We need the kneecap for a toy robot's leg: a small raised oval that reads as bright metal against the coloured leg. It sits in a dished pocket in the leg's front. The pocket's flat floor is an oval 13.6 mm wide and 16 mm high, and its walls slope outward. They rise some 5 mm from the floor towards the toy's middle, but only about 1 mm at the leg's outer side. Take the floor's centre as datum. A 2.6 mm hole goes through there; the wall is 1.5 mm thick, with 2.5 mm free behind it. The cap must not turn far enough to look crooked, and small fingers must not pick it out. It stays indoors. Two go on each toy, so 400,000 a year.

A bright cap on a coloured leg is easiest as a separate piece, painted before it is fitted. I mould it in ABS, which takes silver paint and can be heat-staked.

The oval is 13 × 15.4 mm, which leaves 0.3 mm all round in the pocket. The pocket alone would still let it turn some 14 degrees on its single round stud, so the staked head must grip the wall and keep it straight. It stands 3.4 mm high, below the pocket's rim except at the outer side, where the stake has to resist a finger.

A solid disc would sink at the face, so the back is hollowed 1.7 mm deep, with a rim about 1.5 mm wide. Two steps, 0.35 mm deep, leave a raised bar across the middle.

The 2.4 mm stud passes the hole and is staked to a head 3.8 mm across and 0.9 mm high, well inside the room behind the wall.

CAD program (CadQuery, mm):

```python
"""Knee disc, drawn with its stud staked; staked = False gives it as moulded."""

from math import hypot

import cadquery as cq

WALL = 1.5
STUD_D, STUD_HEAD_D, STUD_HEAD_H = 2.4, 3.8, 0.9  # the heat-staked stud and its head
KNEE_W = 13
KNEE_H = 15.4
KNEE_T = 3.4


def ovals(*stations, ruled=False):
    """A loft through ovals at stations (y, inset)."""
    body, last = cq.Workplane("XZ"), 0
    for y, inset in stations:
        body = body.workplane(offset=last - y).ellipse((KNEE_W - inset) / 2, (KNEE_H - inset) / 2)
        last = y
    return body.loft(ruled=ruled)


def pin(root, tip, d):
    """A round pin along y, d across."""
    return cq.Workplane("XZ", origin=(0, root, 0)).circle(d / 2).extrude(root - tip)


def stud(root, seat, staked):
    """A stud from y = root through a wall that begins at y = seat."""
    end = seat + WALL
    if staked:
        return pin(root, end, STUD_D).union(pin(end, end + STUD_HEAD_H, STUD_HEAD_D))
    return pin(root, end + STUD_HEAD_H * (STUD_HEAD_D / STUD_D) ** 2, STUD_D)


def trapezoid(x0, z0, x1, z1):
    """The corners of a symmetric trapezoid, from those of its +x half."""
    return [(x0, z0), (x1, z1), (-x1, z1), (-x0, z0)]


staked = True

# a shallow step above and below the middle bar
x0, z0, x1, z1 = 3.2, 3, 8, 9.5
flare = 0.5  # how far the step's walls spread on the way out
slope = (x1 - x0) / (z1 - z0)
spread = flare * hypot(1, slope)
step = (
    cq.Workplane("XZ", origin=(0, 0.35 - KNEE_T, 0))
    .polyline(trapezoid(x0, z0, x1, z1))
    .close()
    .workplane(offset=1.35)
    .polyline(
        trapezoid(
            x0 + spread - flare * slope,
            z0 - flare,
            x1 + spread + flare * slope,
            z1 + flare,
        )
    )
    .close()
    .loft(ruled=True)
)

knee_hollow = ovals((1, 3), (1.7 - KNEE_T, 3.3))

result = (
    ovals((0, 0), (0.6 - KNEE_T, 0.2), (-KNEE_T, 1.1), ruled=True)
    .cut(step)
    .cut(step.mirror("XY"))
    .cut(knee_hollow)
    .union(stud(1 - KNEE_T, 0, staked))
)
```
